The leg of a small robot swings on a fixed steel shaft between two ears of aluminium sheet. Each ear needs a part that supports the shaft and guides the leg sideways.

- Ear: 3 mm thick, with a 14 mm hole.
- Shaft: 10 mm, bright bar. It ends level with the ear's outer face, where a screw and an 18 mm washer hold it.
- The leg's plastic bearing has a flat flange, 38 mm across, whose face is 10 mm from the ear's inner face. The leg needs about 0.3 mm of side play at each end.
- Load: up to 400 N across the shaft.
- The leg swings slowly, a few times a day, in damp and dust, without grease.
- The part must stay in the ear when the shaft is pulled out.
- 8,000 needed a year.

By itself, 3 mm of sheet is a short seat for a loaded shaft. This collar makes the seat 12.7 mm long, and a load spread evenly between the bore's chamfers would press with about 400/(10 × 11.7) = 3.4 MPa. But the press narrows the bore inside the ear, so the shaft rests there first, until it bends by some 0.03 mm onto the rest. If those 2.5 mm took the whole load, the pressure would be 400/(10 × 2.5) = 16 MPa, which brass bears easily under a shaft that doesn't turn in it.

A 14 mm spigot, 0.09 mm oversize, is pressed into the ear and ends level with its outer face, so the washer lies flat. The 20 mm shoulder stops against the inner face and stands 9.7 mm proud, which leaves the 0.3 mm of play. Its end is the thrust face for the plastic flange.

Brass C360 turns fast, doesn't rust, and runs dry against plastic. Spigot, shoulder and bore are cut in one chucking, so the shaft's seat is true to the ear's hole; the thrust face follows in a second. The bore is turned to 10.1 mm. The press squeezes it by about 0.06 mm inside the ear, which leaves some 0.04 mm, so the shaft still slides in by hand; a bore that comes out tight is reamed in place.

The model, in FreeCAD:

```python
"""Hinge collar."""

import FreeCAD as App
import Part
from FreeCAD import Vector

TOP_YOKE = (40, 97, 50)
BUSH_FLANGE = 2
SHAFT_D = 10
COLLAR_D = 20
COLLAR_SPIGOT = 14
PRESS = 0.09
SHEET = 3
FRAME_Y = 112
COLLAR_L = FRAME_Y - SHEET - TOP_YOKE[1] - BUSH_FLANGE - 0.3
COLLAR = [(SHAFT_D / 2 + 0.55, -COLLAR_L), (COLLAR_D / 2 - 0.5, -COLLAR_L), (COLLAR_D / 2, 0.5 - COLLAR_L), (COLLAR_D / 2, 0), ((COLLAR_SPIGOT + PRESS) / 2, 0), ((COLLAR_SPIGOT + PRESS) / 2, SHEET - 0.4),
          (COLLAR_SPIGOT / 2 - 0.4, SHEET), (SHAFT_D / 2 + 0.55, SHEET), (SHAFT_D / 2 + 0.05, SHEET - 0.5), (SHAFT_D / 2 + 0.05, 0.5 - COLLAR_L)]

profile = Part.makePolygon([Vector(x, 0, z) for x, z in COLLAR + COLLAR[:1]])
result = Part.Face(profile).revolve(Vector(0, 0, 0), Vector(0, 0, 1), 360)
Part.show(result)
```
